Wanted is the cover of a skimmer's waste cup. It turns rising foam back into the cup, lets the air out and lifts off by hand without a catch. The cup's wall is a cast tube, 249 to 251 mm across and 2.5 to 3.5 mm thick. The foam comes up through a central pipe, 150 mm across, that ends 20 mm below the lid. A splash ring, turned to 189 mm outside at its end and up to 3.5 mm thick, hangs from the lid and is cemented to it. Up to 2,000 l/h of air must escape outside that ring. A badge, 70 mm across and 2 mm thick, goes flush into the top. The lid meets salt spray and waste, and 300 are made a year.

No catch is allowed, so a groove locates the lid and its own weight, about 0.8 kg, keeps it down. I rout it from 10 mm PVC sheet, 270 mm across, which leaves an edge to grip outside the wall.

The wall's groove runs from 241 to 252 mm across and is 3 mm deep, so the largest and the thickest tube both drop in freely. The splash ring's groove fits closely for cement: 189.2 mm outside and 3.8 mm wide.

Four 8 mm vents lie on a 107 mm radius, between ring and wall, where foam arrives only after passing under the ring. They open 201 mm², so the air leaves at 2.8 m/s. Their mouths are countersunk to 12 mm. A recess of 71.5 mm takes the badge.

CAD program (CadQuery, mm):

```python
"""Lid."""

import cadquery as cq

PLATE_D, PLATE_T, EDGE_R, GROOVE = 270, 10, 1.5, 3
GLUE = 0.1
TUBE_GAP = 0.2
CAST_OFF, CAST_WALL_OFF = 1, 0.5  # cast tube strays so far in diameter and wall: its seated end is turned to the least diameter
BODY_D = 250
CUP_WALL = 3
RING_D = 190
LID_PLAY = 1  # over the largest and under the smallest cup wall
LID_GROOVE = (BODY_D + CAST_OFF + LID_PLAY, CUP_WALL + CAST_OFF + CAST_WALL_OFF + LID_PLAY)
RING_GROOVE = (RING_D - CAST_OFF + 2 * GLUE, CUP_WALL + CAST_WALL_OFF + GLUE + TUBE_GAP)
VENT_D, VENT_MOUTH, VENT_CIRCLE, VENT_ANGLE, VENTS = 8, 12, 107, 64, 4
BADGE_D, BADGE_T, BADGE_GAP = 70, 2, 1.5


def tube(d, wall, length):
    return cq.Workplane("XY").circle(d / 2).circle(d / 2 - wall).extrude(length)


result = (
    cq.Workplane("XY")
    .circle(PLATE_D / 2)
    .extrude(PLATE_T)
    .edges("%CIRCLE")
    .fillet(EDGE_R)
    .cut(tube(*LID_GROOVE, GROOVE))
    .cut(tube(*RING_GROOVE, GROOVE))
    .faces(">Z")
    .workplane(origin=(0, 0, PLATE_T))
    .hole(BADGE_D + BADGE_GAP, BADGE_T)
    .faces(">Z")
    .workplane(origin=(0, 0, PLATE_T))
    .polarArray(VENT_CIRCLE, VENT_ANGLE, 360, VENTS)
    .cskHole(VENT_D, VENT_MOUTH, 90)
)
```
